End piece of a lift-off frame round a chest's top board. One design must fit both ends, so 10,000 a year. Heights are from the board's underside, positions from the middle of its depth.

- Top board: 22 mm thick, 500 deep, its end 1.5 mm from our inner face.
- Two rails, 15 mm thick and 70 high, stand on the board and butt on our inner face, centred at ±242.5. Their cams take headed bolts at height 41; 8 mm dowels at 73.
- Two bought spring pin units, 12 mm across and 12 long, sit flush in the inner face at ±220, height 11, and latch in the board's end.
- Someone may lift one end of the chest by this piece: 105 N on each pin, pressing it down in our piece.
- The outer face is on show, gets wiped damp, and carries no fittings.

To reach the pins it has to hang down beside the top board, so it is 92 mm high: 22 over the board's end and 70 level with the rails. Its length of 500 mm matches the board.

In 15 mm MDF the pin pockets, 12.3 mm across for the glue and 12 deep, leave 3 mm towards the outer face. Bolt and dowel holes stop 11.5 and 12 mm deep, so that face stays whole.

The weak place is the board below each pocket, 4.85 mm high. Each pin stands out 5 mm, the last 3.5 of it in the top board's end, so the load acts 3.25 mm outside our inner face and tips the unit in its pocket. If the pocket's front half bears below and its back half above, the front half is pressed down with 105 x (3.25 + 9) / 6 = 214 N. That shears the strip below it on two planes: 214 / (2 x 4.85 x 6) = 3.7 MPa, which MDF carries, as it stands some 6 MPa in this direction.

Every hole is placed evenly about the middle, so the piece turned round fits the other end. It is routed, with edges rounded by 1 mm and corners by 1.5 mm, then lacquered.

The model, in CadQuery:

```python
"""Frame side."""

import cadquery as cq

THICK = 22
BOARD = 15
EDGE_R, CORNER_R = 1, 1.5
TOP_D = 500
RIM_H = 70
PIN_CC = 440
SLEEVE_D = 12
SLEEVE_L = 12
GRID = 32
BOLT_HOLE = 5
BOLT_THREAD = 11
DOWEL_D = 8
DOWEL_IN = {DOWEL_D: 11}
SPARE = 0.5
BORE_PLAY = 0.3  # round a fitting, with room for lacquer or glue
HANDS = (-1, 1)

RAIL_Y = (TOP_D - BOARD) / 2
RAIL_Z = THICK + RIM_H / 2
FRAME_JOINTS = [(s * RAIL_Y, RAIL_Z - GRID / 2) for s in HANDS]
FRAME_DOWELS = [(s * RAIL_Y, RAIL_Z + GRID / 2) for s in HANDS]
PINS = [(s * PIN_CC / 2, THICK / 2) for s in HANDS]


def holes(spots, d, depth):
    return cq.Workplane("YZ").pushPoints(spots).circle(d / 2).extrude(depth)


def ease(panel):
    """Rounds the edges of both faces."""
    return panel.faces("<X or >X").edges().fillet(EDGE_R)


side = (
    cq.Workplane("YZ")
    .center(0, (THICK + RIM_H) / 2)
    .rect(TOP_D, THICK + RIM_H)
    .extrude(BOARD)
    .edges("|X")
    .fillet(CORNER_R)
)
side = (
    ease(side)
    .cut(holes(FRAME_JOINTS, BOLT_HOLE, BOLT_THREAD + SPARE))
    .cut(holes(FRAME_DOWELS, DOWEL_D, DOWEL_IN[DOWEL_D] + 2 * SPARE))
    .cut(holes(PINS, SLEEVE_D + BORE_PLAY, SLEEVE_L))
)

result = side
```
